A narrow network plug is held by a sprung tongue in its port, hooked over a fixed post 0.65 high. This piece turns a 3 mm pull into a push that lifts the tongue clear, at least 0.8 out.

Datum in mm: x = 0 mid-plane, y = 0 port face, nose toward -y, z = 0 plug underside.

- Post: |x| up to 1.33, y -5.1 to -2.5.
- Grooves beside it: |x| 1.5 to 2.5. Their roofs fall rearward at 20° from y -5.6, z 2.55, as far as y -2.6, then rise to z 2.15 from y -1.4 to the grooves' end at y 5.5. Front lips at y -7.7, z 0.75. The room over the lips runs forward to y -11.5, and the cable's wire pairs cross above it at z 3.8.
- Channel behind: 6.3 wide, roof z -0.1, ending at the housing's rear face, y 11.
- Stop pin at y 9.4: 1.4 diameter, head 0.95 below the roof.
- Springs, 1.5 diameter, push forward at (±2, 0.6) from y 2.2.
- Cable boot underside: z 1.4. A soft tab is moulded on behind the housing.
- Pull 12.5 N.

Yearly need: 200,000.

The push has to arrive on both sides of the post, so the slider carries two upright fingers at x ±2. Each has a knob that runs under the sloping roof, with the toe straight below it. The pressing force therefore passes straight down through the plate.

Three millimetres of travel at 20° gives 1.09 mm of drop. Play and tilt leave about 0.9 mm at the toe. On return, the fingers' 24° undersides ride up over the lips.

It is 304 stainless, 0.6 mm thick, from a progressive die: pierced, trimmed and folded. The fingers have 0.2 mm of air on each side in their grooves. The narrowest neck is 2.2 x 0.6 mm. The pull acts 3 mm below the knobs and so bends it too, which needs a load test.

A 1.6 mm wide slot rides on the pin and ends the pull. Ears 11 mm across meet the housing's rear face and set the home position. The tongue behind has a 4.2 x 1 mm slot that keys the moulded tab.

The part in OpenSCAD (millimetres):

```openscad
// SFP slider.

$fn = 96;

PLAY = 0.1;
S_SHEET = 0.6;
S_RELIEF = 0.8;
S_BLOCK = 11;
S_FORK_W = 4.6;
S_STROKE = 3;
LIP_RAMP = 24;
TOE_Y = -5.6;
TOE_Z = 0.05;
KNOB_Z = 2.5;
S_TIP = [-11.2, 3.3];
S_CHEEK_Y = [0.2, 2.2];
S_CHEEK_Z = 2;
S_STRIP_W = 6;
S_STRIP_Z = -0.5;
S_CHEEK_X = (S_FORK_W - S_SHEET) / 2;
S_NECK_W = S_FORK_W - 4 * S_SHEET;
S_FOLD_Z = S_STRIP_Z + 1.5 * S_SHEET;
S_YOKE = [S_BLOCK - 0.05, S_BLOCK + 2.2];
S_YOKE_W = 11;
S_EAR_Z = 2;
S_TONGUE_W = 7;
S_TONGUE_L = 3.4;
S_KEY = [4.2, 1];  // the tab is moulded through this slot
S_KEY_Y = 1.5;
PIN_Y = 9.4;
PIN_STEP_D = 1.4;
eps = 0.01;

S_CHEEK = [
    [S_CHEEK_Y[1], S_FOLD_Z],
    [S_CHEEK_Y[1], S_CHEEK_Z],
    [S_CHEEK_Y[0], S_CHEEK_Z],
    [TOE_Y + S_STROKE - 0.1, 1.3],
    [TOE_Y, KNOB_Z],
    S_TIP,
    [S_TIP[0], TOE_Z + (TOE_Y - S_TIP[0]) * tan(LIP_RAMP)],
    [TOE_Y, TOE_Z],
    [-1.2, TOE_Z],
    [-0.6, S_FOLD_Z],
    [S_CHEEK_Y[0], S_FOLD_Z]
];

// A U profile, filled up to z, with its lower corners rounded by r.
module trough(width, r, z) {
    hull() {
        for (side = [-1, 1])
            translate([side * (width / 2 - r), S_FOLD_Z])
                circle(r = r);
        translate([-width / 2, S_FOLD_Z])
            square([width, z - S_FOLD_Z]);
    }
}

// A strip that is bent up at both sides to z, with an inner radius of one thickness.
module bent(width, z, ys) {
    translate([0, ys[1], 0])
        rotate([90, 0, 0])
            linear_extrude(height = ys[1] - ys[0])
                difference() {
                    trough(width, 2 * S_SHEET, z);
                    trough(width - 2 * S_SHEET, S_SHEET, z + eps);
                }
}

// A flat length of the strip from ys[0] to ys[1].
module flat(width, ys) {
    translate([0, (ys[0] + ys[1]) / 2, S_STRIP_Z])
        cube([width, ys[1] - ys[0], S_SHEET], center = true);
}

module cheek() {
    translate([S_CHEEK_X - S_SHEET / 2, 0, 0])
        rotate([90, 0, 90])
            linear_extrude(height = S_SHEET)
                polygon(S_CHEEK);
}

// A cutter for a slot along x, through the strip.
module slot(length, d) {
    linear_extrude(height = 2 * S_SHEET, center = true)
        hull()
            for (side = [-1, 1])
                translate([side * (length - d) / 2, 0])
                    circle(d = d);
}

module pin_slot() {
    translate([0, PIN_Y - (S_STROKE - PLAY) / 2, S_STRIP_Z])
        rotate([0, 0, 90])
            slot(S_STROKE - PLAY + PIN_STEP_D + 2 * PLAY, PIN_STEP_D + 2 * PLAY);
}

module key_slot() {
    translate([0, S_YOKE[1] + S_KEY_Y, S_STRIP_Z])
        slot(S_KEY[0], S_KEY[1]);
}

module sfp_slider() {
    difference() {
        union() {
            bent(S_FORK_W, S_CHEEK_Z, S_CHEEK_Y);
            cheek();
            mirror([1, 0, 0]) cheek();
            flat(S_NECK_W, [S_CHEEK_Y[1] - eps, S_YOKE[0] + eps]);
            flat(S_STRIP_W, [S_CHEEK_Y[1] + S_RELIEF, S_YOKE[0] + eps]);
            bent(S_YOKE_W, S_EAR_Z, S_YOKE);
            flat(S_TONGUE_W, [S_YOKE[1] - eps, S_YOKE[1] + S_TONGUE_L]);
        }
        pin_slot();
        key_slot();
    }
}

sfp_slider();
```
